When a pipette sheds its tip, a motor-driven slide moves down 4 mm. We need the sleeve that carries this push past the cylinder to the tip's rim. Users unscrew it by hand and steam it at 121 °C for 20 minutes.

Take the rim of the fitted tip as datum, heights upwards. The rim is 12.9 mm inside and 15 mm outside. The sleeve should start about 2 mm above it, so that it never touches while a tip is being fitted. The tip resists with 30 N and is free after 0.6 mm.

The slide has an M25 x 1 outside thread from 56.5 to 63 mm. The handle begins at 64 mm.

Inside the sleeve stand:
- the cone, 13 mm across at the datum and 13.3 mm at 4.2 mm;
- the cylinder, 20.3 mm at 10 mm, growing to 21 mm at 44.5 mm;
- a fixed flange, 23.4 mm across, from 45.5 to 52 mm.

Plan for 10,000 a year.

The collar is a thin sleeve 61 mm long that follows the cylinder inside it. Polypropylene bears the steam and is tough enough for a part that is handled often. The bore widens steadily upwards, so the core leaves through the top, unscrewing from the thread.

The lower hole is 13.6 mm across. It clears the cone, yet its lip covers the outer 0.7 mm of the tip's rim. The push there is 30 N / 31 mm² = 1 MPa. Of the 4 mm stroke, 2 mm closes the gap and 2 mm is left for a tip that needs 0.6 mm.

From 10 to 40 mm above the datum the wall is 1.15 to 1.3 mm thick. Higher up the outside swells, up to 27.8 mm across. The bore has to pass the 23.4 mm flange there and then take the 25 mm thread, and the swelling keeps about 1.3 mm of wall outside most of that thread.

The thread is 6.5 mm long and ends on a step that seats against the slide. The top edge stays 1 mm below the handle.

CAD program (build123d, mm):

```python
"""Collar, upright, with z = 0 at its lower end, 2 mm above the rim of the fitted tip.

COLLAR_Z and SLIDE_Z are heights over the tip's lower end, which lies 150 mm below that rim.
"""

from build123d import *

COLLAR_Z = 152
SLIDE_Z = 206.5
COLLAR_L = 61
COLLAR_THREAD = 25

r, seat = COLLAR_THREAD / 2, SLIDE_Z - COLLAR_Z
with BuildPart() as collar:
    with BuildSketch(Plane.XZ):
        with BuildLine():
            crease = Line((12.45, 38), (12.75, 38.7))
            swell = ThreePointArc(crease @ 1, (13.5, 48), (13.9, 59))
            shoulder = RadiusArc(swell @ 1, (13.1, COLLAR_L), -3)
            Polyline(shoulder @ 1, (r, COLLAR_L), (r, seat), (11.95, seat), (11.83, 43), (11.3, 38), (10.65, 7.7), (6.8, 1.3), (6.8, 0),
                     (7.75, 0), (11.9, 7), crease @ 0)
        make_face()
    revolve(axis=Axis.Z)

result = collar.part
```
